- It joins a mower's cutter to the motor shaft, and must let the cutter be changed from below.
- Datum: the shoulder on the shaft; distances run downward.
- Shaft: 12 mm in diameter, ending at 20 mm, with an M5 thread in its end and a 4 mm wide parallel key, 14 mm long, centred at 10 mm.
- The cutter's upper face lies at 20 mm. The cutter is 3 mm thick, with a 20.3 mm centre hole and two 6.6 mm holes on a 36 mm circle.
- An M5 bolt with a washer, 18 mm across and 3 mm thick, at the shaft's end pulls this part against the shoulder.
- 3,000 rpm, 1 N m, 1.9 N m at peak, with knocks from stones.
- Wet grass and grit.
- 300 a year.

At 3,000 rpm the cutter must run centred and square, so the hub is turned with bore, spigot and seating face on one axis. Knocks work on the key and the threads, hence C45 rather than mild steel.

The spigot is 20 mm across and centres the cutter. It is 2.5 mm long and so stands past the shaft's end. The end bolt can therefore pull the hub tight against the shoulder before its washer meets the shaft.

The flange is 48 mm across and 8 mm thick. That gives the two M6 threads their depth and leaves 3 mm of metal outside them. The cutter's bolts come up from below, so it comes off while the hub stays on the shaft.

Above the flange a 24 mm boss carries the key's slot. The slot reaches 7.8 mm from the axis, which leaves 4.2 mm of wall. Broached right through, it needs no blind cut.

The part in build123d (millimetres):

```python
"""Cutter hub. Origin on the face that the cutter lies against, 20 mm below the shaft's shoulder; z points up, toward the motor."""

import math
from build123d import *

CUTTER_PILOT = 20
CUTTER_PCD = 36
SPINDLE_D = 12
SPINDLE_KEY = (4, 14, 2.5, 1.8)
CUTTER_HUB_L, CUTTER_HUB_D, CUTTER_FLANGE, CUTTER_FLANGE_T, CUTTER_SPIGOT = 20, 24, 48, 8, 2.5


def sin(degrees):
    return math.sin(math.radians(degrees))


def cos(degrees):
    return math.cos(math.radians(degrees))


def outline(*corners):
    """A face through corners (x, y), or (x, y, radius) where it is rounded."""
    with BuildSketch() as face:
        Polygon(*[c[:2] for c in corners], align=None)
        for x, y, radius in (c for c in corners if len(c) == 3):
            fillet(face.vertices().sort_by_distance((x, y, 0))[0], radius)
    return face.sketch


def turned(*corners):
    """A round piece about z from its half section, corners (radius, z)."""
    with BuildPart() as part:
        with BuildSketch(Plane.XZ):
            add(outline(*corners))
        revolve(axis=Axis.Z)
    return part.part


def circle_of(diameter, count=4, start=45):
    return [(diameter / 2 * cos(start + k * 360 / count), diameter / 2 * sin(start + k * 360 / count)) for k in range(count)]


def keyslot(key, shaft_d):
    """The slot of a parallel key through a hub, on its +x side."""
    with BuildPart() as slot:
        Box(shaft_d / 2 + key[3], key[0], 200, align=(Align.MIN, Align.CENTER, Align.CENTER))
    return slot.part


bore, boss, rim, pilot = SPINDLE_D / 2, CUTTER_HUB_D / 2, CUTTER_FLANGE / 2, CUTTER_PILOT / 2
with BuildPart() as hub:
    add(turned((bore, -CUTTER_SPIGOT), (pilot - 0.5, -CUTTER_SPIGOT), (pilot, 0.5 - CUTTER_SPIGOT), (pilot, 0), (rim - 0.5, 0), (rim, 0.5), (rim, CUTTER_FLANGE_T - 0.5), (rim - 0.5, CUTTER_FLANGE_T),
               (boss, CUTTER_FLANGE_T), (boss, CUTTER_HUB_L - 0.5), (boss - 0.5, CUTTER_HUB_L), (bore + 0.3, CUTTER_HUB_L), (bore, CUTTER_HUB_L - 0.3)))
    add(keyslot(SPINDLE_KEY, SPINDLE_D), mode=Mode.SUBTRACT)
    with Locations(*[(x, y, CUTTER_FLANGE_T) for x, y in circle_of(CUTTER_PCD, 2, 90)]):
        Hole(6 / 2, CUTTER_FLANGE_T)  # M6

result = hub.part
```
